- Strain relief where a 6.8 mm data cable with a TPE jacket leaves a metal plug.
- Datum: the plug's rear face, on the cable's axis.
- Plug: splits lengthwise through the axis. Its rear wall is 2 thick with an 8.8 mm hole. Ahead of the wall is a bay 2.66 long at the axis, each face closing in by 1.8 degrees above and below it, and about 17 high, shared by three cables 10.5 apart.
- A screw grip 5.5 across runs rearward beside the outer cables, 9.9 from their axis.
- Loads: 90 N pull on the cable, which must reach the plug and not the wires inside; twist by hand; bending down to a radius of 41 mm.
- Warm, dry indoor air.
- 1,200,000 a year.

A clamped or glued sleeve could slip under 90 N, so I mould the boot over the cable in a TPE that welds to the jacket. From the flange's front face to the first slot the weld covers π x 6.8 x 8.9 = 190 mm², which makes 0.47 MPa.

The flange, 10.3 wide, 11 high and 2.6 thick at the axis, tapers with the bay and leaves about 0.03 mm at each face. It bears on about 39 mm² of the rear wall, or 2.3 MPa. Its neighbours are only 0.2 mm away, so they stop it turning when the cable is twisted.

The body is 9 mm across, and the 8.8 mm hole grips it. It reaches 11 mm out of the plug. Three slots, each 0.8 wide, cut down to the jacket and leave two 2 mm bridges. The bridges turn by 90 degrees from slot to slot, so the end gives in every direction and spreads the bend. Flange and slots draw from a parting along the cable.

The model, in CadQuery:

```python
"""Boot. Moulded on the jacket, to which it welds. Its flange takes the cable's pull to the shells' rear wall, and meets its neighbour's against twist."""

import cadquery as cq

REAR_Y = 54
CORE_DRAFT = 1.8
RIB_Y = (46.5, 49.2)
BACK_Y = 52
CABLE_D = 6.8
BOOT_D, BOOT_L, BOOT_TAPER = 9, 11, 0.4
FLEX_YS, FLEX_W, FLEX_BRIDGE = (4.6, 6.9, 9.2), 0.8, 2  # the boot's slots, from the head's rear face
FLANGE_W = 10.3
FLANGE_H = 11
FLANGE_T = 2.6
FLANGE_R = 0.6
FLANGE_Y = (RIB_Y[1] + BACK_Y) / 2

root, outer = FLANGE_Y - REAR_Y, BOOT_D / 2
boot = (
    cq.Workplane("YZ")
    .polyline([(0, root), (outer, root), (outer, FLEX_YS[-1]), (outer - BOOT_TAPER, BOOT_L), (0, BOOT_L)])
    .close()
    .revolve(360, (0, 0, 0), (0, 1, 0))
)
flange = (
    cq.Workplane("YZ", origin=(0, 0, root))
    .placeSketch(cq.Sketch().rect(FLANGE_W, FLANGE_T).vertices().fillet(FLANGE_R))
    .extrude(FLANGE_H / 2, taper=CORE_DRAFT)
    .mirror("YZ", union=True)
)
boot = boot.union(flange)
for row, y in enumerate(FLEX_YS):
    bridge = (
        cq.Workplane("XY", origin=(0, 0, y))
        .box(2 * BOOT_D, FLEX_BRIDGE, 2 * FLEX_W)
        .rotate((0, 0, 0), (0, 0, 1), 90 * row)
    )
    slot = cq.Workplane("XY", origin=(0, 0, y)).circle(BOOT_D).extrude(FLEX_W / 2, both=True).cut(bridge)
    boot = boot.cut(slot)
boot = boot.faces(">Z").workplane(origin=(0, 0, 0)).hole(CABLE_D)

result = boot
```
